A pocket tool's fold-out driver for PH1 cross-recess screws, up to M3.

Interfaces, from the pivot axis (x along the stowed driver, y toward the handle's back):
- pivot 4.9 mm, with a 2.5 mm place between two spacers
- leaf spring, 1.2 mm thick, with its underside at y = 5 from x = 15.6 to 32; it slopes up toward an end 2.3 mm behind the pivot, by 2.7° at rest and 6° at most
- handle plates ending at y = -7.6
- folded plier jaws above a line from (32, 5) to (50, 0)

It must:
- turn screws with 1.3 N m; cone of the point to ISO 8764
- stay put stowed and at half a turn, stopped there by the leaf's end
- open with a fingernail
- stand damp and salt spray
- be cheap at 50,000 a year

A turned bit would not fit a 2.5 mm place, so the driver is a flat blank of 420 stainless with the cross cut into its end.

The shank is 5.2 mm wide: 1.3 N m gives about 160 MPa in shear. The end tapers at 26.5° a side to a 1.2 mm point, on the edges and on the ground faces alike. Two square flutes are milled in each face. They leave wings 0.6 mm thick at the point, which thicken at 5.5° a side, so that the flutes run out after about 10 mm and the wings are stiffest at their root.

Two wings have the full width, but the other two only span the 2.5 mm thickness. That is the price of a flat driver, and the torque has to be tested. It is hardened to 50 HRC.

A nail lug stands 1.2 mm past the plates. The base has an R6.6 round, two flats for the leaf and an undercut shoulder as the stop.

The model, in CadQuery:

```python
"""Cross driver."""

from math import cos, radians, tan
import cadquery as cq

BORE = 5
LEAF_Y = 5
LEAF_SLOPE = 6
LEAF_TAIL = 3
BASE_R, STOWED_FLAT, OPEN_FLAT, SPINE = 6.6, 5.9, 5.8, -7.8  # the cam, and the heights of its two corners
KICK = [(8, LEAF_Y - 0.3, 4), (11.5, LEAF_Y + 0.2, 1)]  # meets the leaf as it lies on the stowed flats
CROSS_T, CROSS_L, CROSS_W, CROSS_TIP, CROSS_CONE = 2.5, 40.5, 5.2, 1.2, 26.5  # flat point for a PH1 recess: the cone of ISO 8764, with square flutes
WING_T, FLUTE_SLOPE, FLUTE_L = 0.6, 5.5, 12
CROSS_NECK = CROSS_L - (CROSS_W - CROSS_TIP) / 2 / tan(radians(CROSS_CONE))
CROSS = [(15, CROSS_W / 2, 5), (CROSS_NECK, CROSS_W / 2, 0), (CROSS_L, CROSS_TIP / 2, 0), (CROSS_L, -CROSS_TIP / 2, 0), (CROSS_NECK, -CROSS_W / 2, 0),
         (14, -CROSS_W / 2, 1.5), (15.5, -8.8, 0.8), (12, -8.8, 1), (10, SPINE, 2)]


def blank(corners, t):
    """The base that all implements share (cam, two detent flats, kick, stop shoulder), and the outline from kick to spine.
    Open, a corner stands 0.2 above the leaf as it lies on the stowed bases: it takes the whole leaf, which turns it to the stop with 0.2 N m.
    The shoulder is undercut by the leaf's slope, so that the leaf's end cannot jump it."""
    stowed, opened = ((-(BASE_R ** 2 - y ** 2) ** 0.5, y) for y in (STOWED_FLAT, -OPEN_FLAT))
    shoulder, root = ((LEAF_TAIL / cos(radians(LEAF_SLOPE)) + y * tan(radians(LEAF_SLOPE)), y) for y in (SPINE, -OPEN_FLAT))
    outline = [*KICK, *corners, (*shoulder, 0), (*root, 0.3)]
    body = (
        cq.Workplane("XY")
        .moveTo(*opened)
        .threePointArc((-BASE_R, 0), stowed)
        .polyline([c[:2] for c in outline], includeCurrent=True)
        .close()
        .extrude(t / 2, both=True)
    )
    for x, y, radius in outline:
        if radius:
            body = body.edges("|Z").edges(cq.selectors.NearestToPointSelector((x, y, 0))).fillet(radius)
    return body.cut(cq.Workplane("XY").circle(BORE / 2).extrude(t, both=True))


def point_bevel(length, tip_t, angle, half_w=12, reach=5):
    """What a grinder takes off the upper face to thin it toward a tip at x = length."""
    slope = tan(radians(angle))
    top = tip_t / 2 + reach * slope
    return (
        cq.Workplane("XZ")
        .polyline([(length + 0.5, tip_t / 2 - 0.5 * slope), (length + 0.5, top), (length - reach, top)])
        .close()
        .extrude(half_w, both=True)
    )


CROSS_BEVEL = point_bevel(CROSS_L, CROSS_TIP, CROSS_CONE)
FLUTE_WALL = [(x, WING_T / 2 - x * tan(radians(FLUTE_SLOPE))) for x in (2, -FLUTE_L)]

flutes = (
    cq.Workplane("XY", origin=(CROSS_L, 0, WING_T / 2))
    .transformed(rotate=(0, FLUTE_SLOPE, 0))
    .polyline([*FLUTE_WALL, (-FLUTE_L, CROSS_W), (2, CROSS_W)])
    .close()
    .extrude(CROSS_T)
    .mirror("XZ", union=True)
)

driver = (
    blank(CROSS, CROSS_T)
    .cut(CROSS_BEVEL)
    .cut(CROSS_BEVEL.mirror("XY"))
    .cut(flutes)
    .cut(flutes.mirror("XY"))
)

result = driver
```
